- Holds the driven end of a 16 mm ball screw, and its motor, inside a hollow beam.
- Datum: screw axis, and the plane where a cap clamps the bearings. "Out" is toward the motor.
- Bearings: two, 12 x 28 x 8 mm, inward of the plane. Cap: M3 screws 13 mm off the axis both ways.
- Coupling: 32 mm diameter, from 9 to 35 out; its clamp screws, at 14 and 30 out and 12 behind the axis, need a key from one side. The screw ends 19 out.
- Motor: 60 mm square, 70 long, 50 mm pilot, M5 on a 70 mm circle, shaft 14 x 30. It leaves through the beam's back, open from 29 out. A column stands 136 out.
- Beam: 92 mm wide inside; pad 30 behind the axis, front wall 31 ahead. M5 and 6 mm dowels come through the pad.
- Thrust: 1,025 N either way.
- 150 yearly.

Motor and bearings must share one axis, so one 6061 block holds both, and the 50 mm pilot and 28 mm seat are bored in one set-up. Two separate brackets would need aligning inside the beam.

The motor's face is 50 mm out. Its shaft then ends at 20 mm, just clear of the screw. To leave the coupling it backs 15.5 mm, reaching 135.5 mm of the 136 available. A 16 mm slot toward the beam's back lets the shaft pass.

The bearing seat is 15.6 mm deep for a 16 mm pair, so that the cap clamps the rings. Behind it a 2.4 mm shoulder takes the inward thrust.

Thrust acts 30 mm above the pad: 1,025 N x 30 / 29 mm between screw rows is about 1.1 kN a row, on two M5 each. Two dowels keep the position. At 60 mm square the block leaves 5 mm of wall beside the pilot. Two 8 mm holes admit the coupling's key.

The part in build123d (millimetres):

```python
"""X bearing block."""

import math
from collections import namedtuple
from build123d import *

PX = (1, 0, 0)
PY = (0, 1, 0)
NY = (0, -1, 0)
PZ = (0, 0, 1)
NZ = (0, 0, -1)
CENTRE = [(0, 0)]


def both(offset, about=0):
    return [about - offset, about + offset]


def grid(firsts, seconds):
    return [(a, b) for a in firsts for b in seconds]


def bolt_circle(d):
    offset = d / 2 * math.cos(math.radians(45))
    return grid(both(offset), both(offset))


PITCH = {3: 0.5, 4: 0.7, 5: 0.8, 6: 1, 8: 1.25}
CORE = {3: 2.5, 4: 3.3, 5: 4.2, 6: 5, 8: 6.8}
CLEAR = {3: 3.4, 4: 4.5, 5: 5.5, 6: 6.6, 8: 9}
LEAD_IN = 0.5
DOWEL_SLIP = 6.02
DOWEL_PILOT, DOWEL_PROUD = 5.8, 4
Bearing = namedtuple("Bearing", "bore shoulder outer width")
B6000 = Bearing(10, 15.1, 26, 8)
B7001 = Bearing(12, 17, 28, 8)
Spindle = namedtuple("Spindle", "d fixed tail lock end nut flange flats nut_l nut_holes m throat cap cap_holes")
S16 = Spindle(16, B7001, B6000, 8, 10, 28, 50, 40, 32, bolt_circle(38), 5, 23, (36, 36), grid(both(13), both(13)))
BEARING_PROUD = 0.4
Motor = namedtuple("Motor", "square length pilot shaft shaft_l flange m holes plugs")
SERVO_60 = Motor(60, 70, 50, 14, 30, 7, 5, bolt_circle(70), (25, 56))
COUPLING_L = 26
COUPLING_AT = 9
SUPPORT_T = 18
LANTERN_L = 50
SHAFT_SLOT = 16
X_PAD = -30
X_FOOT_XS, X_FOOT_YS = both(11), (-SUPPORT_T / 2, 20)
KEY_HOLE_D, KEY_HOLES = 8, grid(both(8, COUPLING_AT + COUPLING_L / 2), [-12])  # for the coupling's key


def on(face, level, points=CENTRE):
    """Places on the face that looks toward `face` at that level; each place's z points out of the face."""
    axis = [abs(v) for v in face].index(1)
    return [Plane((*p[:axis], level, *p[axis:]), x_dir=PY if axis == 0 else PX, z_dir=face).location for p in points]


def span(size):
    return sorted(size) if isinstance(size, (tuple, list)) else both(size / 2)


def block(x, y, z, mode=Mode.ADD):
    """A box; each size is a width about zero, or (from, to)."""
    spans = [span(size) for size in (x, y, z)]
    with Locations(tuple((a + b) / 2 for a, b in spans)):
        Box(*(b - a for a, b in spans), mode=mode)


def prism(sketch, axis, length, mode=Mode.ADD):
    """Extrudes a sketch drawn in the other two coordinates along an axis."""
    start, end = span(length)
    plane = {PX: Plane.YZ.offset(start), PY: Plane.XZ.offset(-start), PZ: Plane.XY.offset(start)}[axis]
    extrude(plane * sketch, amount=end - start, dir=axis, mode=mode)


def outline(*corners):
    """A polygon; a corner's third number is its radius."""
    if sum(a[0] * b[1] - a[1] * b[0] for a, b in zip(corners, corners[1:] + corners[:1])) < 0:
        corners = corners[::-1]
    with BuildSketch() as sketch:
        Polygon(*(c[:2] for c in corners), align=None)
        for x, y, radius in (c for c in corners if len(c) == 3):
            fillet(sketch.vertices().sort_by_distance((x, y, 0))[0], radius)
    return sketch.sketch


def slots(points, length, width, turn=0):
    with BuildSketch() as sketch:
        with Locations(*points):
            SlotOverall(length, width, rotation=turn)
    return sketch.sketch


def turned(places, *rim, mode=Mode.ADD):
    """A round body at each place, through (diameter, z) of its rim."""
    corners = [(0, rim[0][1]), *((d / 2, z) for d, z in rim if d), (0, rim[-1][1])]
    with BuildPart(mode=Mode.PRIVATE) as body:
        revolve(Plane.XZ * outline(*corners), Axis.Z)
    with Locations(*places):
        add(body.part, mode=mode)


def stepped(places, start, *steps, mode=Mode.ADD):
    """A shaft from z = start; each step is (diameter, the z where it ends)."""
    starts = [start, *(z for _, z in steps)]
    turned(places, *(p for (d, z), z0 in zip(steps, starts) for p in ((d, z0), (d, z))), mode=mode)


def drilled(places, d, depth):
    stepped(places, 0, (d, -depth), mode=Mode.SUBTRACT)


def tapped(places, m, depth):
    stepped(places, 0, (m, -depth), (CORE[m], -depth - 2 * PITCH[m]), mode=Mode.SUBTRACT)


def seat(places, d, depth):
    """An H7 bore with its lead-in."""
    turned(places, (d + 2 * LEAD_IN, 0), (d, -LEAD_IN), (d, -depth), mode=Mode.SUBTRACT)


def dowel_hole(places, depth=DOWEL_PROUD + 1):
    """A blind reamed hole that slips over a dowel."""
    seat(places, DOWEL_SLIP, depth)
    drilled(places, DOWEL_PILOT, depth + 0.5)


AXIAL = on(PY, 0)


def fixed_bearing_seat(spindle, thickness):
    """The seat of an angular-contact pair in the face y = 0, shallower than the pair so that the cap clamps it."""
    seat(AXIAL, spindle.fixed.outer, 2 * spindle.fixed.width - BEARING_PROUD)
    drilled(AXIAL, spindle.throat, thickness)


def shaft_slot(side, start):
    """The way out for the shaft of a motor that is pulled off its coupling."""
    prism(slots([(0, LANTERN_L)], 2 * (LANTERN_L - start), SHAFT_SLOT, 90), PZ, (side * (SERVO_60.pilot / 2 - 3), side * SERVO_60.square / 2), Mode.SUBTRACT)


def lantern_bores(spindle):
    """The motor's pilot and the seat of the fixed bearings, bored in one set-up, with the coupling's room between them."""
    seat(on(PY, LANTERN_L), SERVO_60.pilot, LANTERN_L)
    tapped(on(PY, LANTERN_L, SERVO_60.holes), SERVO_60.m, 11)
    fixed_bearing_seat(spindle, SUPPORT_T)
    stepped(on(NY, -SUPPORT_T, spindle.cap_holes), 0, (CLEAR[3], 7 - SUPPORT_T), (3, -SUPPORT_T), mode=Mode.SUBTRACT)


def x_bearing_blank():
    with BuildPart() as blank:
        block(SERVO_60.square, (-SUPPORT_T, LANTERN_L), (X_PAD, SERVO_60.square / 2))
        shaft_slot(-1, COUPLING_AT + COUPLING_L - SHAFT_SLOT / 2)
    return blank.part


blank, (solid, hollow) = x_bearing_blank(), X_FOOT_YS
with BuildPart() as support:
    add(blank)
    lantern_bores(S16)
    tapped(on(NZ, X_PAD, grid(X_FOOT_XS, [solid])), 5, 9)
    dowel_hole(on(NZ, X_PAD, [(0, solid)]), 8)
    drilled(on(NZ, X_PAD, grid(X_FOOT_XS, [hollow])), 5, -X_PAD)
    seat(on(NZ, X_PAD, [(0, hollow)]), DOWEL_SLIP, -X_PAD)
    drilled(on(PX, SERVO_60.square / 2, KEY_HOLES), KEY_HOLE_D, SERVO_60.square / 2)

result = support.part
```
